Nine pivots' ends on each crane, 360 a year, need a boss that holds a 50 mm steel pin, made 0.12 mm under size, in a 20 mm plate and locks it there. The plate has a 64.8 mm hole, and the boss is welded into it from outside; the plate's inner face must stay flush, because a moving part runs 1 mm from it. The pin must neither turn nor slide, yet come out on site with spanners. It is locked by an M10 × 80 bolt across it, 29 mm outside the plate. The load is up to 95 kN across the pin, changing direction, among dust and falling scrap.

A boss turned from S355 hollow bar welds readily to the plate and needs little boring. It has three steps. A 64 mm spigot, 20 mm long, fills the plate's hole and ends flush inside. An 80 mm flange, 12 mm thick, overlaps the hole by 7.6 mm and takes the weld. A 70 mm neck stands out to 45 mm and holds the cross bolt clear of that weld.

The 50 mm bore is 65 mm long in all, so 95 kN gives about 29 MPa on average, and the plate's edge isn't hammered. It is finished after welding, in line with its partner.

Two flats, 64 mm apart, are milled on the neck for the bolt's head and nut, starting 3 mm above the flange. An 80 mm bolt then has 16 mm left for the nut. Its hole is 10.5 mm, so the bolt slides in by hand but lets the pin move little.

The part in build123d (millimetres):

```python
"""Small collar."""

from collections import namedtuple
from build123d import *

Pivot = namedtuple("Pivot", "pin bush bush_length tube tube_bore spigot flange neck flats bolt")
SMALL = Pivot(50, 60, 60, 80, 53, 64, 80, 70, 64, 10)  # tilt cylinder, linkage
BOLT_PLAY = 0.5
LEAD_IN = 1
EAR = 20  # the plate's thickness, and so the spigot's length
COLLAR_FLANGE, COLLAR, CROSS_BOLT = 12, 45, 29  # from the plate's outer face
FLAT_STEP = 3  # the flats for the cross bolt end above the flange


def rounded(corners):
    """A sketch through corners (x, y) or (x, y, radius)."""
    with BuildSketch() as sketch:
        Polygon(*[corner[:2] for corner in corners], align=None)
        for x, y, radius in (corner for corner in corners if len(corner) == 3):
            fillet(sketch.vertices().sort_by_distance((x, y, 0))[0], radius)
    return sketch.sketch


def half_section(corners):
    """Corners (radius, z), ready to revolve about z."""
    return Plane.XZ * rounded(corners)


UP = (Align.CENTER, Align.CENTER, Align.MIN)


def bore_through(diameter, start, end):
    """The cut for a bore with a lead-in at each end."""
    r = diameter / 2
    return [(r + LEAD_IN, end), (r, end - LEAD_IN), (r, start + LEAD_IN), (r + LEAD_IN, start)]


def boss_outside(size, spigot, flange):
    """z = 0 is the face of the plate that the flange lies on."""
    s, f = size.spigot / 2, size.flange / 2
    return [(s - LEAD_IN, -spigot), (s, LEAD_IN - spigot), (s, 0), (f, 0), (f, flange - LEAD_IN), (f - LEAD_IN, flange)]


size = SMALL
spigot = EAR
top = COLLAR

neck = size.neck / 2
with BuildPart() as collar:
    revolve(half_section([*boss_outside(size, spigot, COLLAR_FLANGE), (neck, COLLAR_FLANGE), (neck, top - LEAD_IN), (neck - LEAD_IN, top), *bore_through(size.pin, -spigot, top)]), Axis.Z)
    with Locations(*[(side * (size.flats / 2 + 5), 0, COLLAR_FLANGE + FLAT_STEP) for side in (-1, 1)]):
        Box(10, size.neck, top, align=UP, mode=Mode.SUBTRACT)
    with Locations((0, 0, CROSS_BOLT)):
        Cylinder((size.bolt + BOLT_PLAY) / 2, size.flange, rotation=(0, 90, 0), mode=Mode.SUBTRACT)

result = collar.part
```
